Please design the side member that runs along each side of a robot vehicle's welded chassis. x counts from the wheel axis, z from the floor. It joins a floor plate (top at z = 46) to a top plate (underside at z = 207). Bumper plates close the ends at x = ±526, with their tops at z = 98. Four cross plates, 6 mm thick, meet it from x = -455, 110, 285 and 345.

A 30 mm axle crosses it at x = -230, z = 120. A motor of 76 mm diameter passes through at x = 0, z = 100 and moves 6 mm up and down. Forward of x = 370 a swinging beam needs everything above z = 125.

Floor jacks on the bumpers push up with as much as 2.5 kN each at x = ±504, and one may carry its end alone. They stand 180 mm outboard of this member, and its twin is 280 mm inboard of it. Dry indoor use, painted. We need 400 a year.

The web must tie floor, top and bumpers together and let an axle and a moving motor through. Everything lies in one plane, so it is a flat laser-cut plate in weldable S235, 6 mm thick.

It has full height from x = -465 to 358, just past the outer cross plates. Beyond that, tongues 52 mm high run out to the bumpers, and the front one stays under the swinging beam. A jack that carries its end alone levers on the twin, and puts 2,500 x 460 / 280 = 4,107 N into this web. At the front tongue's root that gives 4,107 x 146 / 2,704 = 222 MPa in the web alone, only just below the 235 MPa yield. The welded floor plate helps: a strip of it 30 mm wide raises the section modulus to 4,557 mm³, which brings the stress down to 132 MPa. The inner corners there have a 12 mm radius.

The axle's hole is 30.3 mm. The motor's is 106 mm and sits 3 mm high, which leaves 6 mm at the lowest swing. Only 4 mm of web remains under it, where the welded floor plate takes over. Two windows of 150 x 90 mm lie between cross plates and save about 0.6 kg each.

The part in CadQuery (millimetres):

```python
"""Side web. Its y is the height above the floor. A tongue at each end carries a bumper plate."""

import cadquery as cq

HALF_L = 540
SHEET = 2
CABINET_LOW = 207
PLATE = 6
FLOOR_LOW = 40
FLOOR_TOP = FLOOR_LOW + PLATE
WEB_X = (-465, 358)
BUMPER_T = 12
BUMPER_TOP = 98
BUMPER_X = HALF_L - SHEET - BUMPER_T
WHEEL_R = 100
DRIVE_D = 90
PIVOT = (-230, 120)
AXLE_D = 30

rear, front = WEB_X
points = [
    (-BUMPER_X, FLOOR_TOP),
    (BUMPER_X, FLOOR_TOP),
    (BUMPER_X, BUMPER_TOP),
    (front, BUMPER_TOP),
    (front, CABINET_LOW),
    (rear, CABINET_LOW),
    (rear, BUMPER_TOP),
    (-BUMPER_X, BUMPER_TOP),
]

windows = (
    cq.Workplane("XY")
    .pushPoints([(x + 150 / 2, (80 + 170) / 2) for x in (-440, 125)])
    .rect(150, 170 - 80)
    .extrude(PLATE)
    .edges("|Z")
    .fillet(20)
)

result = (
    cq.Workplane("XY")
    .polyline(points)
    .close()
    .extrude(PLATE)
    .edges("|Z")
    .edges(cq.selectors.BoxSelector((rear - 1, BUMPER_TOP - 1, 0), (front + 1, BUMPER_TOP + 1, PLATE)))
    .fillet(12)
    .cut(windows)
    .moveTo(*PIVOT)
    .circle((AXLE_D + 0.3) / 2)
    .cutThruAll()
    .moveTo(0, WHEEL_R + 3)
    .circle((DRIVE_D + 16) / 2)
    .cutThruAll()
)
```
